We need 400 a year of the plate that carries the lift shafts' bearings in a pallet shuttle, two per vehicle. Measure along the lane from mid-length and up from the rail ledge.

The plate stands on the belly at 15 mm and supports the top cover at 179 mm. It fits between cross members whose inner faces are at ±417 mm; these are 8 mm thick, with slots 60.6 mm high centred at 90 mm.

Oval bearing units sit at (±218.2, 92), each on two M10 carriage bolts 117 mm apart, whose square necks are 10 mm wide and 6 mm long. They must slide 1 mm inward and 6 mm outward to tension chains, yet keep their height. Each puts up to 5.7 kN downward on the plate. The 40 mm lift shafts pass through.

The wheel axles pass at (±350, 62.5), on one side of the vehicle inside 55 mm tubes. A sprocket 100 mm across must go in at (0, 92) after welding, and its opening will get a cover with M4 screws at ±68 mm.

The bearing units must move along the lane but not up or down, and that sets the slots. Each bolt gets a slot 17.6 x 10.6 mm: 7 mm of slide, and a height that holds the square neck against turning. The load seats the necks on the lower edges. With 5.7 kN on two necks, the pressure is 5,700 / (2 x 10 x 6) = 48 MPa, easy for S235.

The shaft openings are 53 x 46 mm, which keeps 3 mm round a 40 mm shaft at both ends of the slide. A 120 mm window lets the sprocket in with 10 mm to spare all round. The axle holes are 55.4 mm.

All of this is one laser-cut profile, with 60 mm tabs that hold the plate in the cross members while a jig places it for welding. Five M4 threads in the top edge hold the cover, so no separate flange is needed.

CAD program (build123d, mm):

```python
"""Inner plate."""

import math
from build123d import *

BELLY_Z = 12  # underside of the belly, above the ledge
TOP_Z = 182
SKIN = 3  # belly, end panels and covers
PLATE = 8  # chassis plates
FLOOR_Z = BELLY_Z + SKIN
CEILING_Z = TOP_Z - SKIN
CROSS_Y = 417  # inboard face of the cross members
TAB_Z, TAB_H = 90, 60  # middle and height of the tabs at both ends
AXLE_Y = 350
WHEEL_D = 125
AXLE_Z = WHEEL_D / 2
AXLE_GUARD, GUARD_PLAY = (55, 2), 0.4  # a tube round each axle, right across the bay of the electrics
CHAIN_12B = dict(pitch=19.05, roller=12.07, inside=11.68, inner=15.62, plate=1.85, pin=5.72, wide=22.7, high=16.1, tooth=11.1)
LIFT_CHAIN = (CHAIN_12B, 15, 19, 40)
CHAIN_SLACK = 0.5  # off each distance between sprockets, so that the chain closes on a welded chassis
TAKE_UP = (-1, 6)  # the lift shafts and the travel motor slide so far in slots to tension their chains
SLIDE, SLIDE_MIDDLE = TAKE_UP[1] - TAKE_UP[0], sum(TAKE_UP) / 2


def pitch_radius(chain, teeth):
    return chain["pitch"] / 2 / math.sin(math.pi / teeth)


def chain_layout(chain, n1, n2, links):
    """Distance between the sprockets, the slant of the chain's runs in degrees, and the pitches in each run."""
    step, centres = pitch_radius(chain, n2) - pitch_radius(chain, n1), links * chain["pitch"] / 4
    for _ in range(8):
        slant = math.asin(step / centres)
        run = (links - (n1 + n2) / 2 - (n2 - n1) * slant / math.pi) / 2
        centres = run * chain["pitch"] / math.cos(slant) - CHAIN_SLACK
    return centres, math.degrees(slant), run


LIFT_Y = chain_layout(*LIFT_CHAIN)[0]
LIFT_Z = 92
UNIT_PITCH = 117
BOLT_SLOT = 10.6  # holds the square neck of a carriage bolt M10; its lower edge sets the unit's height
INNER_WINDOW = 120
AXLE_HOLE = AXLE_GUARD[0] + GUARD_PLAY
LIFT_SLOT = 46
COVER_SCREWS = (-390, -195, 0, 195, 390)
WINDOW_SCREWS = [(-68, 0), (68, 0)]
PITCH = {3: 0.5, 4: 0.7, 5: 0.8, 6: 1, 8: 1.25, 10: 1.5, 12: 1.75}
TAP_DRILL = {3: 2.5, 4: 3.3, 5: 4.2, 6: 5, 8: 6.8, 10: 8.5}
EDGE_THREAD = 10
DOWN = (Align.CENTER, Align.CENTER, Align.MAX)
AXLES = [(AXLE_Y, AXLE_Z), (-AXLE_Y, AXLE_Z)]  # driven, idler
LIFT_SLOTS = [(s * (LIFT_Y + SLIDE_MIDDLE), LIFT_Z) for s in (-1, 1)]
UNIT_BOLTS = [(s * UNIT_PITCH / 2, 0) for s in (-1, 1)]
WINDOW_TAPS = [(u, LIFT_Z + v) for u, v in WINDOW_SCREWS]


def holes(d, places):
    """Holes right through the part in hand."""
    with Locations(*places):
        Hole(d / 2)


def drill_depth(screw, depth):
    return depth + 3 * PITCH[screw]


def blind_threads(screw, depth, places):
    """Tapped holes that end in the drill's point."""
    core, deep = TAP_DRILL[screw] / 2, drill_depth(screw, depth)
    with Locations(*places):
        Cylinder(screw / 2, depth, align=DOWN, mode=Mode.SUBTRACT)
        Cylinder(core, deep, align=DOWN, mode=Mode.SUBTRACT)
        with Locations((0, 0, -deep)):
            Cone(0, core, core / math.tan(math.radians(59)), align=DOWN, mode=Mode.SUBTRACT)


def tabbed_outline():
    """Outline of a plate that stands between the cross members, with the slots for the lift shafts."""
    with BuildSketch() as outline:
        with Locations((0, (FLOOR_Z + CEILING_Z) / 2)):
            Rectangle(2 * CROSS_Y, CEILING_Z - FLOOR_Z)
        with Locations((0, TAB_Z)):
            Rectangle(2 * (CROSS_Y + PLATE), TAB_H)
        with Locations(*LIFT_SLOTS):
            SlotCenterToCenter(SLIDE, LIFT_SLOT, mode=Mode.SUBTRACT)
    return outline.sketch


outline = tabbed_outline()
with BuildPart() as plate:
    with BuildSketch():
        add(outline)
        with Locations(*LIFT_SLOTS), Locations(*UNIT_BOLTS):
            RectangleRounded(BOLT_SLOT + SLIDE, BOLT_SLOT, 0.5, mode=Mode.SUBTRACT)
    extrude(amount=PLATE)
    holes(AXLE_HOLE, AXLES)
    holes(INNER_WINDOW, [(0, LIFT_Z)])  # the sprocket and the connecting link of a lift chain go in here
    holes(4, WINDOW_TAPS)
    blind_threads(4, EDGE_THREAD, [Location((u, CEILING_Z, PLATE / 2), (-90, 0, 0)) for u in COVER_SCREWS])

result = plate.part
```
